Design the shoulder housing of a small robot arm. It turns on the base joint and carries the next joint sideways.

Datum: where the vertical base axis meets the horizontal shoulder axis.

- Base joint: its output face, 52 mm across, is 46 mm below. Six M4 on a 42 mm circle, the first 30° from the shoulder's direction; a 3 mm dowel opposite that direction. Its fixed ring, 70 mm across, must be covered. The base, 92 mm across, ends 80 mm below; a lip seal in the gap runs at up to 79.5 mm diameter.
- Shoulder joint: seats 62 mm out on its axis. Case 55 mm, flange 70 mm, six M3 on a 62 mm circle. It needs 65 mm behind its face.
- Top: a lid with a 79.8 mm spigot and O-ring, 48 mm above, on three M2.5 screws on an 86 mm circle, the first 60° from the shoulder's direction.
- A bundle of four thin cores rises through the base joint.

Peak moment 42 N m. Splashes of coffee; wiped down. 200 a year.

The joints fix the inside, and both seats must be square to each other. I therefore mill it from 6061 billet: the bores while the block is still square, then the outside in two halves. It is painted, with the seats, the threads and the faces that the seals touch masked.

An upright barrel of 92 mm continues the base's outline, and an 80 mm neck carries the second joint. A 5 mm fillet blends them. The barrel's 80 mm bore gives the joint's rear end and its plug room past the axis.

A 6 mm floor sits on the base joint, centred by a 52.04 mm pilot, with a 14 mm hole for the cores. Tipping pulls a screw with 4 x 42,000 / (6 x 42) = 667 N, which is easy for M4. Below, a skirt with a 72 mm bore covers the ring and leaves a 2 mm seam; its end is the seal's running face.

In the thinnest ring, 92 over 80 mm, 42 N m makes 1.3 MPa. The floor carries more: from a screw to the wall is 19 mm, and each screw has 42 mm of wall, so it bends with 667 x 19 x 6 / (42 x 6²) = 50 MPa. 6061-T6 yields at about 240 MPa. The joints set the size, not the load.

CAD program (build123d, mm):

```python
"""Shoulder."""

import math
from collections import namedtuple
from build123d import *

BASE_H = 70
SHOULDER_H = 150
BASE_D = 92
BARREL_D = 80
BLEND = 5
SEAM = 2
SHOULDER_Z = (BASE_H + SEAM - SHOULDER_H, 48)
SHOULDER_NECK = 62
WALL = 6
FLOOR_T = 6
PILOT_H = 1.5
Size = namedtuple("Size", "od ring_h out ring_pcd ring_m flange out_pcd out_m spline case stator rotor longer", defaults=[0])
LARGE = Size(od=70, ring_h=28, out=34, ring_pcd=62, ring_m=3, flange=52, out_pcd=42, out_m=4, spline=50, case=55, stator=50, rotor=29)
FIT = 0.04
PITCH = {2.5: 0.45, 3: 0.5, 4: 0.7, 5: 0.8, 6: 1, 8: 1.25, 12: 1}
CLEAR = {2.5: 2.9, 3: 3.4, 4: 4.5, 5: 5.5, 6: 6.6, 8: 9}
CUT = Mode.SUBTRACT
MIDDLE = [(0, 0)]


def polar(r, angle):
    return r * math.cos(math.radians(angle)), r * math.sin(math.radians(angle))


def circle_of(d, count, start=0):
    return [polar(d / 2, start + 360 * k / count) for k in range(count)]


def prism(sketch, z, plane=Plane.XY, mode=Mode.ADD):
    extrude(plane.offset(z[0]) * sketch, amount=z[1] - z[0], dir=plane.z_dir, mode=mode)


def boss(d, z, at=MIDDLE, plane=Plane.XY, mode=Mode.ADD):
    with BuildSketch() as s:
        with Locations(*at):
            Circle(d / 2)
    prism(s.sketch, sorted(z), plane, mode)


def holes(d, z, at=MIDDLE, plane=Plane.XY):
    boss(d, z, at, plane, CUT)


def tapped(d, z, at=MIDDLE, plane=Plane.XY):
    """A blind thread from z[0] to z[1], drilled three pitches deeper."""
    holes(d, z, at, plane)
    holes(round(d - PITCH[d], 2), (z[1], z[1] + math.copysign(3 * PITCH[d], z[1] - z[0])), at, plane)


def outline(points):
    """A face through points (x, y), or (x, y, radius) where the corner is round."""
    with BuildSketch() as s:
        with BuildLine():
            Polyline(*[p[:2] for p in points], close=True)
        make_face()
        for p in points:
            if len(p) > 2:
                fillet(s.vertices().sort_by_distance((*p[:2], 0))[0], p[2])
    return s.sketch


def ring_screws(s):
    return circle_of(s.ring_pcd, 6)


def output_screws(s):
    return circle_of(s.out_pcd, 6, 30)


def output_dowel(s):
    return [(-s.out_pcd / 2, 0)]


NECK = Plane((0, 0, 0), x_dir=(0, 0, -1), z_dir=(1, 0, 0))  # the axis of a neck, seen from its face


def seat(s, face, depth, plane=Plane.XY):
    """The bore that centres a cartridge, with its lead-in."""
    revolve(plane * (Plane.XZ * outline([(0, face), (s.case / 2 + 0.5, face), (s.case / 2, face - 0.5), (s.case / 2, face - depth), (0, face - depth)])), Axis(plane.origin, plane.z_dir), mode=CUT)


def output_face(s, z, thick, plane=Plane.XY, lead=14):
    """Where a link sits on a reducer's flange at z: pilot, screw holes, dowel hole and the way for the lead."""
    holes(s.flange + FIT, (z - PILOT_H, z), plane=plane)
    holes(CLEAR[s.out_m], (z, z + thick), output_screws(s), plane)
    holes(3, (z, z + thick), output_dowel(s), plane)
    if lead:
        holes(lead, (z, z + thick), plane=plane)


def tee(barrel, z, neck, reach):
    """A barrel along z and a neck along x, blended into each other."""
    with BuildPart() as p:
        boss(barrel, z, plane=Plane.XY.rotated((0, 0, 180)))
        boss(neck, (0, reach), plane=NECK)
        fillet(p.edges().filter_by(GeomType.BSPLINE), BLEND)
    return p.part


def cap_mouth(d, face, plane=Plane.XY):
    """The lead-in for a cap's O-ring, in a face that looks along the plane's z."""
    r = d / 2 - WALL
    revolve(plane * (Plane.XZ * outline([(0, face), (r + 0.5, face), (r, face - 0.5), (0, face - 0.5)])), Axis.Z, mode=CUT)


def cap_screws(d):
    return circle_of(d - WALL, 3, 60)


SHOULDER_FLOOR = BASE_H + LARGE.out - SHOULDER_H
SKIRT = LARGE.od + 2

low, high = SHOULDER_Z
with BuildPart() as p:
    add(tee(BASE_D, SHOULDER_Z, BARREL_D, SHOULDER_NECK))
    holes(SKIRT, (low, SHOULDER_FLOOR - PILOT_H))
    holes(BASE_D - 2 * WALL, (SHOULDER_FLOOR + FLOOR_T, high))
    output_face(LARGE, SHOULDER_FLOOR, FLOOR_T)
    seat(LARGE, SHOULDER_NECK, SHOULDER_NECK - 20, NECK)
    tapped(LARGE.ring_m, (SHOULDER_NECK, SHOULDER_NECK - 9), ring_screws(LARGE), NECK)
    tapped(2.5, (high, high - 7), cap_screws(BASE_D))
    cap_mouth(BASE_D, high)

result = p.part
```
